A fishing reel's crank is kept from turning backward by a pawl. This part is the pawl's pivot, fixed upright on a flat plate. Heights are from the plate's upper face.

- The plate is 1.5 mm thick and has a 5.1 mm hole.
- The pawl is 1.5 mm thick with a 4.2 mm bore. It must lie level with the ratchet, between 2.2 and 3.7 mm, and swing freely through about 8°.
- The pawl pushes sideways with up to 578 N.
- A retaining clip to DIN 6799, size 3.2 and 0.6 mm thick, keeps the pawl on.
- The pawl's return spring has a coil 7.5 mm inside, lying below the pawl, and needs a core to sit on.
- Grease, with salt water at times.
- Needed: 20,000 a year.

The load sits 2.95 mm above the plate, so the foot sees 578 × 2.95 = 1705 N·mm. On a 5 mm tail that is 139 MPa, even without help from the flange. A 4 mm tail would see 271 MPa, above the yield of soft stainless. So the tail is thicker than the 4 mm pivot above it. It is staked under the plate into a 6.4 mm head.

I head the post from stainless 304, which takes this shape and the staking cold, and passivate it.

A flange 7 mm across and 2.2 mm high does three things: it seats the post on the plate, lifts the pawl to the ratchet's level and forms the core for the spring's coil. The clip's groove is turned after heading; it is 3.2 mm across and starts at 3.9 mm, which leaves the pawl 0.2 mm of end play. Above the groove, 1.3 mm of full diameter holds the clip.

The part in CadQuery (millimetres):

```python
"""Pawl post."""

import cadquery as cq

SHEET = 1.5
HALF = 29
STAKE_H = 0.6
STAKE_LIP = 0.7
Z_RING = HALF + SHEET
Z_MECH = Z_RING + SHEET
POST_FLANGE = 1
SLEEVE_FLANGE = 1.2
CLIP_GROOVE, CLIP_T = 3.2, 0.6  # DIN 6799 3.2
PAWL_PIN = 4
PAWL_TAIL = 5
Z_SLEEVE = Z_MECH + POST_FLANGE
Z_RATCHET = Z_SLEEVE + SLEEVE_FLANGE


def staked(d, z, through):
    """A tail from the shoulder at z through a sheet, and the head that is rolled over it."""
    end = z + through * (1 + STAKE_H / abs(through))
    tail = cq.Workplane("XY", origin=(0, 0, z)).circle(d / 2).extrude(through)
    head = (
        cq.Workplane("XY", origin=(0, 0, z + through))
        .circle(d / 2 + STAKE_LIP)
        .extrude(end - z - through)
        .faces("<Z" if through < 0 else ">Z")
        .edges()
        .fillet(0.4)
    )
    return tail.union(head)


PAWL_GROOVE = (CLIP_GROOVE, Z_RATCHET - Z_MECH + SHEET + 0.2, Z_RATCHET - Z_MECH + SHEET + 0.25 + CLIP_T)
d = PAWL_PIN
tail = PAWL_TAIL
flange = 7
flange_h = Z_RATCHET - Z_MECH
groove = PAWL_GROOVE
head = 1.3

neck, low, high = groove
result = (
    cq.Workplane("XY")
    .circle(flange / 2)
    .extrude(flange_h)
    .faces(">Z")
    .workplane()
    .circle(d / 2)
    .extrude(low - flange_h)
    .faces(">Z")
    .workplane()
    .circle(neck / 2)
    .extrude(high - low)
    .faces(">Z")
    .workplane()
    .circle(d / 2)
    .extrude(head)
    .union(staked(tail, 0, -SHEET))
)
```
